We need the four columns of a dredging vehicle's centre frame. Each stands between a lower and an upper beam, both 160 mm wide, with 670 mm clear between them, and is welded to both.

Take the middle of the column's foot as datum. The front two also carry the digging arm. Its pivot lies 335 mm up and 250 mm ahead, held by two lug plates whose inner faces are 160 mm apart. The lugs are welded to the column's sides, from 50 mm behind its axis forward.

If the tool is struck, the pivot pushes back and up with as much as 102 kN a side, at 19° to 44° from the horizontal. The rear two see less but should be the same piece. The frame works under water, down to 80 m, in silt. Four a year.

The load comes in at mid-height and off the axis, so the column is bent and pushed at once. A closed square section suits that, and its flat sides take the lugs without packing. The lugs set the width at 160 mm.

That leaves the wall. With 10 mm the section modulus is about 270,000 mm³. The worst angle is 44°: 74 kN across the middle gives 74 × 0.67 / 4 = 12.4 kN m with the ends taken as hinged, and 70 kN at 250 mm adds 8.8 kN m. Together that is 78 MPa, plus 12 MPa of direct load, in S355.

It is hollow section sawn square to 670 mm. There are no holes: welded shut between the beams, the inside stays dry and needs no paint.

Shut, the column must bear the depth as well. At 80 m that is 8 bar, or 0.8 MPa, on walls 150 mm apart between their middles. It bends them at the corners with 0.8 × 150² / 12 = 1,500 N mm per mm of height, which is 90 MPa in a 10 mm wall, and squeezes them with 6 MPa more. Together with the 90 MPa along the column this comes to about 160 MPa at worst, less than half the yield of S355.

The part in CadQuery (millimetres):

```python
"""Upright."""

import cadquery as cq

SQUARE, SQUARE_WALL, SQUARE_R = 160, 10, 15
LOWER_Z = 620
UPPER_Z = 1450
LENGTH = UPPER_Z - LOWER_Z - SQUARE
BORE = SQUARE - 2 * SQUARE_WALL

outer = cq.Sketch().rect(SQUARE, SQUARE).vertices().fillet(SQUARE_R)
inner = cq.Sketch().rect(BORE, BORE).vertices().fillet(SQUARE_R - SQUARE_WALL)

result = (
    cq.Workplane("XY")
    .placeSketch(outer)
    .extrude(LENGTH)
    .cut(cq.Workplane("XY").placeSketch(inner).extrude(LENGTH))
)
```
